Four rotor arms of a cargo drone are clamped between two plates, with the engine standing up through the lower one. Design the lower plate. Datum: the aircraft's centre, x along the crankshaft.

- Arm clamps, 60 × 54 mm, lie on the diagonals, centred 225 mm out. M5 bolts: one at the centre, four 20 mm along and 21.2 mm across from it.
- Each arm pulls or pushes 1.9 kN along its diagonal.
- Through the plate pass the cylinder (82 mm across, at the centre), a generator drum (x 55 to 96, y ±46), its guard (to x 110) and two 19 mm hoses (y −80 to −112). The plate is lowered over them.
- Exhaust: a flange stands through to y = 63, then a hot pipe in 4 mm of lagging runs 6 mm below; shield what is above.
- M4 spacers at (±45, ±140); M4 panel screws at (66, −132) and (106, −132); M5 power unit screws at (−138, ±75).
- Salt air. 30 a year.

The loads lie in the plate's own plane, so a flat sheet suits them: 6061-T6, 2.5 mm, laser cut and anodised.

The plan is a 300 mm square with a 58 mm wide ear on each diagonal, reaching 257 mm out. An ear covers its clamp with 2 mm to spare at the end and sides.

One large opening, 206 × 228 mm and centred at x = 21, lets the plate drop over engine, drum and hoses. It ends at x = 124, 14 mm past the guard. The hoses come within 2 mm of its near edge and shake with the engine, so the bare edge would chafe them through: a rubber edge trim, 1 mm thick, is glued on there before the plate is lowered. It leaves the hoses 1 mm, and they touch only rubber when they shake. It ends well short of the hot exhaust. The opening's far right corner is filled in beyond x = −45 and y = 68, clear of the exhaust's flange, and this metal shades the parts above from the exhaust.

The side with the least metal is beside the drum, where a strip 26 mm wide is left. An arm's 1.9 kN splits into about 1.35 kN along each edge, which gives 1,350 / (26 × 2.5) = 21 MPa there before any bending. A second opening of 40 × 84 mm lies on the left, between two strips of 14 mm.

The model, in CadQuery:

```python
"""Lower deck."""

from math import cos, radians, sin, sqrt
import cadquery as cq

CLEAR = {3: 3.4, 4: 4.5, 5: 5.5, 6: 6.6}  # clearance holes, ISO 273 medium


def four(x, y, about=(0, 0)):
    """The corners of a rectangle, from its half sizes."""
    return [(about[0] + a * x, about[1] + b * y) for a, b in ((1, 1), (-1, 1), (-1, -1), (1, -1))]


def spun(x, y, angle):
    return x * cos(radians(angle)) - y * sin(radians(angle)), x * sin(radians(angle)) + y * cos(radians(angle))


ARM_ANGLES = (45, 135, 225, 315)
CLAMP_R = 225
DECK_T, DECK_HALF, EAR_R, EAR_HALF = 2.5, 150, 257, 29
BAY = (206, 228, 20)
BAY_AT = (21, 0)
BAY_COVER = (-45, 68)
SPACERS = four(45, 140)
PANEL_X = 86
PANEL_HOLES = [(-20, 18), (20, 18)]
POST_X, FRAME_Y = 160, 130
BOLT_R, BOLT_Y = (POST_X + FRAME_Y) / sqrt(2), (POST_X - FRAME_Y) / sqrt(2)
CLAMP_BOLTS = four(CLAMP_R - BOLT_R, BOLT_Y)[1:3]  # the inner pair holds the arm between the decks
CRADLE_BOLTS = [*four(CLAMP_R - BOLT_R, BOLT_Y)[::3], (0, 0)]  # these also go through the engine's frame, under the plate, and the middle one pins the arm
CROSS_X = (-130, -52, 125)
PCU_STEADY = (-8, 75)


def panel(length, width, radius, at=(0, 0)):
    return cq.Workplane("XY").center(*at).rect(length, width).extrude(DECK_T).edges("|Z").fillet(radius)


DECK_BOLTS = [spun(CLAMP_R + x, y, a) for a in ARM_ANGLES for x, y in CLAMP_BOLTS]
DECK_CRADLE_BOLTS = [spun(CLAMP_R + x, y, a) for a in ARM_ANGLES for x, y in CRADLE_BOLTS]
DECK_PANEL = [(PANEL_X + x, y - DECK_HALF) for x, y in PANEL_HOLES]
PCU_TOP_HOLES = [(CROSS_X[0] + PCU_STEADY[0], side * PCU_STEADY[1]) for side in (-1, 1)]


def deck_plate():
    """A square with an ear at each arm."""
    plate = cq.Workplane("XY").rect(2 * DECK_HALF, 2 * DECK_HALF).extrude(DECK_T)
    ears = cq.Workplane("XY").rect(2 * EAR_R, 2 * EAR_HALF).extrude(DECK_T)
    for angle in ARM_ANGLES[:2]:
        plate = plate.union(ears.rotate((0, 0, 0), (0, 0, 1), angle))
    return plate.edges("|Z").fillet(6)


def make_lower_deck():
    cover = cq.Workplane("XY", origin=(*BAY_COVER, 0)).rect(*BAY[:2], centered=False).extrude(DECK_T)
    bay = (
        panel(*BAY, BAY_AT)
        .cut(cover)
        .edges("|Z")
        .filter(lambda e: min(abs(e.Center().x - BAY_COVER[0]), abs(e.Center().y - BAY_COVER[1])) < 0.01)
        .fillet(8)
    )
    return (
        deck_plate()
        .cut(bay)  # a rubber trim, 1 thick, is glued on its near edge, beside the hoses
        .cut(panel(40, 84, 10, (-116, 0)))
        .faces(">Z")
        .workplane(origin=(0, 0, DECK_T))
        .pushPoints(DECK_BOLTS + DECK_CRADLE_BOLTS + PCU_TOP_HOLES)
        .hole(CLEAR[5])
        .faces(">Z")
        .workplane(origin=(0, 0, DECK_T))
        .pushPoints(SPACERS + DECK_PANEL)
        .hole(CLEAR[4])
    )


result = make_lower_deck()
```
